A robot's face needs a dark pane that hides the inside of the head but lets two cameras look out. Datum is the point midway between the lenses. The cameras' fronts are 76 mm wide and 78 mm high with 16 mm corners, centred 88 mm to each side, and they need 1 mm or more of air.

The pane sits in a recess of the bezel. The recess's corners are about 179.5 mm out at 48 mm below, and 192.5 mm out at 49 mm above; its lower and upper edges bow outward by some 13 and 8 mm. A ledge 6.5 mm wide runs round behind it. The bezel is part of a cylinder whose axis leans 4.5° from upright, its top forward, and the pane's front should have a radius of 790 mm. At the middle of the pane, level with the lenses, that front lies 10 mm ahead of the cameras' fronts. A hand may press on it with 100 N. Outdoors, -10 to 50 °C. 100 a year.

Tinted acrylic gives a dark, glossy face without paint, and it stands sun and rain. The pane curves in one direction only, so it can be cut flat by laser, openings included, and then bent on a former.

The outline leaves 0.5 mm to the recess, and the ledge behind gives a 6 mm border for adhesive.

Each camera opening is 79 × 81 mm with 17.5 mm corners, 1.5 mm clear all round. The strips above and below the openings are still more than 12 mm high, so the ledge's border fits on them.

The bar between the openings is 97 mm wide and spans about 106 mm between ledges. The sheet is 3 mm thick: with 100 N in the bar's middle the bending stress is about 2,640 / 146 = 18 MPa, and as a plain beam the bar sags some 4 mm. Acrylic stands 70 MPa or so at room temperature, but only about half, 35 MPa, at the 70 °C that a dark pane can reach in the sun on a 50 °C day. A 2 mm sheet would bear 2,640 / 65 = 41 MPa, about 6 MPa too much when hot, and would sag some 13 mm. The bezel's designer is asked to set the ledge 1 mm further back than for 2 mm of sheet, at a radius of 786.8 mm, which leaves 0.2 mm for the adhesive. The model below doesn't include the ledge.

At a 790 mm radius, 3 mm of sheet strains by 3 / (2 × 790) = 0.19 % in the bend, and a common limit for acrylic that is bent cold is a radius of 330 times the thickness, here 990 mm, or 0.15 %. So once cut, the pane is clamped on the former and annealed at about 80 °C, which takes most of the stress out of the bend, before it is bonded in.

The part in FreeCAD (millimetres):

```python
"""Face window, drawn where it stands in the robot: it faces -y, and z is the height above the floor.
The point midway between the lenses is (0, -55, 1375), level with the cameras' fronts."""

import math
import FreeCAD as App
import Part
from FreeCAD import Vector

FACE_R = 800
FACE_Y = -75
FACE_LEAN = 4.5
WINDOW_DEEP, WINDOW_T = 10, 3       # cut flat, then bent and annealed on a former
WINDOW = ((-179, 1327, 10), (0, 1310, 900), (179, 1327, 10), (192, 1424, 8), (0, 1434, 1800), (-192, 1424, 8))
EYE_X = 88
EYE_Z = 1375
EYE_SIZE = (76, 78)
FACE_NORMAL = Vector(0, -math.cos(math.radians(FACE_LEAN)), -math.sin(math.radians(FACE_LEAN)))
FACE_UP = FACE_NORMAL.cross(Vector(1, 0, 0))
FACE_AXIS = Vector(0, FACE_Y, EYE_Z) - FACE_NORMAL * FACE_R


def shape(corners, y):
    """A face parallel to XZ, at y, through corners (x, z, radius)."""
    points, path = [Vector(x, y, z) for x, z, radius in corners], []
    for k, corner in enumerate(corners):
        here = points[k]
        back = (points[k - 1] - here).normalize()
        on = (points[(k + 1) % len(points)] - here).normalize()
        half = back.getAngle(on) / 2
        leg = corner[2] / math.tan(half)
        middle = (back + on).normalize() * (corner[2] / math.sin(half) - corner[2])
        path.append((here + back * leg, here + middle, here + on * leg))
    edges = []
    for (start, middle, end), following in zip(path, path[1:] + path[:1]):
        edges.append(Part.Arc(start, middle, end).toShape())
        edges.append(Part.LineSegment(end, following[0]).toShape())
    return Part.Face(Part.Wire(edges))


def along_y(corners, y0, y1):
    """A profile drawn in (x, z), from y0 to y1."""
    return shape(corners, y1).extrude(Vector(0, y0 - y1, 0))


def rounded(width, height, radius, u=0, v=0):
    return [(u + i * width / 2, v + j * height / 2, radius) for i, j in ((-1, -1), (1, -1), (1, 1), (-1, 1))]


def behind_face(depth):
    """All that lies more than depth behind the face."""
    return Part.makeCylinder(FACE_R - depth, 500, FACE_AXIS - FACE_UP * 250, FACE_UP)


def eye_openings():
    return [rounded(EYE_SIZE[0] + 3, EYE_SIZE[1] + 3, 17.5, x, EYE_Z) for x in (-EYE_X, EYE_X)]


window = along_y(WINDOW, -120, 30).common(behind_face(WINDOW_DEEP)).cut(behind_face(WINDOW_DEEP + WINDOW_T))
for opening in eye_openings():
    window = window.cut(along_y(opening, -120, 30))

result = window
Part.show(result)
```
